Two small servos lie across a robot's forearm, one facing each side, and each drives a belt along the arm. Design one mount that fits both and lets the fitter tension the belt.

Datum is the motor's axis, x along the forearm. The forearm's side face has M3 threads at (0, −25.5) and (0, 35.5), above and below the motor's opening. The servo is 40 square, with a 30 mm pilot 2 high and four M4 threads on a 46 circle at 45°; its flange is level with the side face. The pulley's flange turns 3 mm outside that face. The belt pulls about 50 N at peak, plus its tension. On one side a post for the cable tie, M3, hangs inward at (0, 28). Two per robot makes 1200 a year.

Only 3 mm lies between the forearm's face and the turning pulley, so the plate is 2 mm thick. That equals the pilot's height and leaves 1 mm of air. Mild steel is stiff enough at that thickness for a pull of 50 N plus tension, and laser cutting gives the whole part in one pass.

The motor sits in a 30.3 hole and is held by four screws through 4.5 mm holes. The two outer holes are slots, 5 × 3.4 along x, so motor and plate slide together by 1 mm either way to tension the belt before the M3 screws are tightened.

The outline is a hexagon with 4 mm corners, drawn tight round the motor screws and the slots. The 3.4 mm hole for the cable post is in every plate; one side leaves it empty, which is cheaper than stocking two kinds. Tumbled and zinc-plated.

The model, in CadQuery:

```python
"""Wrist motor plate."""

import cadquery as cq

MOTOR_DROP, WRIST_PLATE_SLOT, BAY_POST_HIGH = 5, 30.5, 23
FRAMES = {40: {"pilot": 30, "circle": 46, "screw": 4}}

WRIST_PLATE = (
    (0, MOTOR_DROP - WRIST_PLATE_SLOT),
    (17, -17),
    (17, 17),
    (0, MOTOR_DROP + WRIST_PLATE_SLOT),
    (-17, 17),
    (-17, -17),
)
WRIST_PLATE_ROUND, WRIST_PLATE_THICK = 4, 2

size = FRAMES[40]

result = (
    cq.Workplane("XY")
    .polyline(WRIST_PLATE)
    .close()
    .offset2D(WRIST_PLATE_ROUND, "arc")
    .extrude(WRIST_PLATE_THICK)
    .faces(">Z")
    .workplane(origin=(0, 0, 0))
    .hole(size["pilot"] + 0.3)
    .polarArray(size["circle"] / 2, 45, 360, 4)
    .hole(size["screw"] + 0.5)
    .pushPoints([(0, MOTOR_DROP + BAY_POST_HIGH)])
    .hole(3.4)
    .pushPoints([WRIST_PLATE[0], WRIST_PLATE[3]])
    .slot2D(5, 3.4)
    .cutThruAll()
)
```
